The head of a man-shaped flour shaker is also its flour store. Datum: top of the body's collar, on the upright axis, face toward +x.

- Hold at least 180 ml below the rim, empty fully when turned over, and wipe out easily.
- Rim at z = 44. A neck ring is cemented there, with a spigot 77.4 mm in diameter that reaches 6 mm down and narrows 1.5 degrees a side. Its flange is 85 mm across.
- Collar opening: 42.2 mm in diameter at the top, narrowing by 14 mm over 50 mm of depth. A rib 41.5 mm down follows the same taper. The opening's top edge is bevelled at 45 degrees, out to 43.2 mm in diameter.
- A notch at the back of the opening, 3.2 mm wide, reaching 22.6 mm from the axis and going right through the collar's 1.8 mm wall, is there to set the face's direction.
- Closures above put 1 N m of twist into the head.
- Eyes and a smile will be painted and must resist rubbing.
- Flour may touch food-contact plastic only, and no adhesive.
- 100,000 a year.

Flour must not meet a cemented seam, so the store is one piece: a bowl that runs down into a closed taper. It narrows all the way from rim to end, which lets it empty and lets one core draw out of the top. I injection mould it in a food grade of polystyrene, which also takes the cement at collar and neck. At the neck the cement goes only on the rim, outside the spigot; the gap round the spigot stays dry, since it opens into the flour.

The bowl is 82 mm across at the rim and holds about 174 ml; the taper, 42 to 28 mm outside over 50 mm, adds about 37 ml. The wall is 2.2 mm nearly throughout, so the face cools evenly.

A 3 mm wide key stands 1.5 mm out at the back and enters the collar's notch. It points the face forward and backs up the cement against the 1 N m.

Eyes and smile are recesses up to 0.8 mm deep, which leave at least 1.4 mm of wall. The smile's groove shelters its paint. The eyes' floors dome up to 0.2 mm below the face, where a cloth still rubs them, so the paint must be a solvent-based one for polystyrene, which bites into the plastic.

The model, in FreeCAD:

```python
"""Head. Origin: middle of the seat that stands on the collar."""

import FreeCAD as App
import Part
from FreeCAD import Vector
from math import asin, cos, degrees, radians, sin, tan

BRIM_Z = 153
COLLAR_Z = 109
ROOT_R = 0.6  # in inside corners
LEAD_IN = 0.4
HEAD_H = BRIM_Z - COLLAR_Z
HEAD_D = 82
CHEEK_R = 26
CHEEK_SLOPE = 1.5
CHIN_DIP = 1.5  # the cheeks' curve would end so far below the collar
EYE_D = 7.4
EYE_SPACING = 29
EYE_Z = 35.5
EYE_DOME_R = 11
EYE_SUNK = 0.2
SMILE_R = 12
SMILE_GROOVE_R = 1.7
SMILE_Z = 25
SMILE_ENDS_Z = 22.5
FACE_DEPTH = 0.8
HEAD_WALL = 2.2  # from the taper's end to the rim, but about 1.7 over the seat
TAPER_TOP_D = 42
TAPER_END_D = 28
TAPER_L = 50
TAPER_END_R = 5
KEY_W = 3  # the key points the face forward
KEY_H = 3
KEY_OUT = 1.5


def lean(length, angle):
    """How far a face at this angle runs out over this length."""
    return length * tan(radians(angle))


def polar(radius, angle):
    return radius * cos(radians(angle)), radius * sin(radians(angle))


def turned(points, radius):
    """A half profile of (x, z) points, rounded at its second point and revolved about Z."""
    first, corner, *others = [Vector(x, 0, z) for x, z in points]
    back = (first - corner).normalize()
    ahead = (others[0] - corner).normalize()
    half_angle = back.getAngle(ahead) / 2
    start = corner + back * (radius / tan(half_angle))
    end = corner + ahead * (radius / tan(half_angle))
    middle = corner + (back + ahead).normalize() * (radius / sin(half_angle) - radius)
    arc = Part.Arc(start, middle, end).toShape()
    lines = Part.makePolygon([end, *others, first, start])
    profile = Part.Face(Part.Wire([arc] + lines.Edges))
    return profile.revolve(Vector(0, 0, 0), Vector(0, 0, 1), 360)


def bowl(inset=0):
    """The head's face as a solid, smaller by inset."""
    r, floor = HEAD_D / 2 - inset, inset - CHIN_DIP
    return turned([(0, floor), (r - lean(HEAD_H, CHEEK_SLOPE), floor), (r, HEAD_H), (0, HEAD_H)], CHEEK_R - inset)


def smile():
    """A round groove that follows the face."""
    face = bowl(FACE_DEPTH - SMILE_GROOVE_R)
    points = []
    for y, z in [polar(SMILE_R, angle) for angle in range(180, 361, 12)]:
        z += SMILE_Z
        ray = Part.makeLine(Vector(0, y, z), Vector(HEAD_D, y, z))
        points.append(Vector(max(v.X for v in ray.common(face).Vertexes), y, z))
    curve = Part.BSplineCurve()
    curve.interpolate(points)
    path = curve.toShape()
    circle = Part.makeCircle(SMILE_GROOVE_R, points[0], path.tangentAt(path.FirstParameter))
    groove = Part.Wire(path).makePipeShell([Part.Wire(circle)], True, False)
    return groove.cut(Part.makeBox(HEAD_D, HEAD_D, HEAD_H, Vector(0, -HEAD_D / 2, SMILE_ENDS_Z)))


def taper_r(z):
    """The outer radius of the head's taper at this height."""
    return (TAPER_TOP_D + (TAPER_TOP_D - TAPER_END_D) * z / TAPER_L) / 2


def taper():
    """The head's extension into the body, hanging from z = 0."""
    return turned([(0, -TAPER_L), (TAPER_END_D / 2, -TAPER_L), (TAPER_TOP_D / 2, 0), (0, 0)], TAPER_END_R)


def flour_room():
    """The inside of the head. It narrows all the way down, so that it empties and its core draws."""
    end = HEAD_WALL - TAPER_L
    funnel = turned(
        [(0, end), (taper_r(end) - HEAD_WALL, end), (taper_r(HEAD_WALL) - HEAD_WALL, HEAD_WALL), (0, HEAD_WALL)],
        TAPER_END_R - HEAD_WALL,
    )
    room = bowl(HEAD_WALL).fuse(funnel).removeSplitter()
    return room.makeFillet(HEAD_WALL, [e for e in room.Edges if e.isClosed() and 0 < e.CenterOfMass.z < HEAD_WALL])


def smallest_ring(shape, z):
    """The shortest closed edge at this height."""
    rings = [e for e in shape.Edges if e.isClosed() and abs(e.CenterOfMass.z - z) < 1e-4]
    return min(rings, key=lambda e: e.Length)


eye_r = HEAD_D / 2 - lean(HEAD_H - EYE_Z, CHEEK_SLOPE)
eye_angle = degrees(asin(EYE_SPACING / 2 / eye_r))

head = bowl().cut(Part.makeBox(HEAD_D, HEAD_D, HEAD_H, Vector(-HEAD_D / 2, -HEAD_D / 2, -HEAD_H)))
head = head.fuse(taper()).removeSplitter()
head = head.makeFillet(ROOT_R, [smallest_ring(head, 0)])
key = Part.makeBox(2 * KEY_OUT, KEY_W, KEY_H, Vector(-TAPER_TOP_D / 2 - KEY_OUT, -KEY_W / 2, -KEY_H))
head = head.fuse(key).removeSplitter()
head = head.cut(flour_room())
head = head.makeChamfer(LEAD_IN, [smallest_ring(head, HEAD_H)])
head = head.cut(smile())
# Each eye is a round recess with a domed floor
for side in (1, -1):
    eye = Part.makeCylinder(EYE_D / 2, HEAD_D / 2, Vector(0, side * EYE_SPACING / 2, EYE_Z), Vector(1, 0, 0))
    eye = eye.cut(bowl(FACE_DEPTH))
    dome = Part.makeSphere(EYE_DOME_R).rotated(Vector(0, 0, 0), Vector(0, 0, 1), 180)
    dome = dome.translated(Vector(*polar(eye_r - EYE_SUNK - EYE_DOME_R, side * eye_angle), EYE_Z))
    head = head.cut(eye.cut(dome))

result = head
Part.show(result)
```
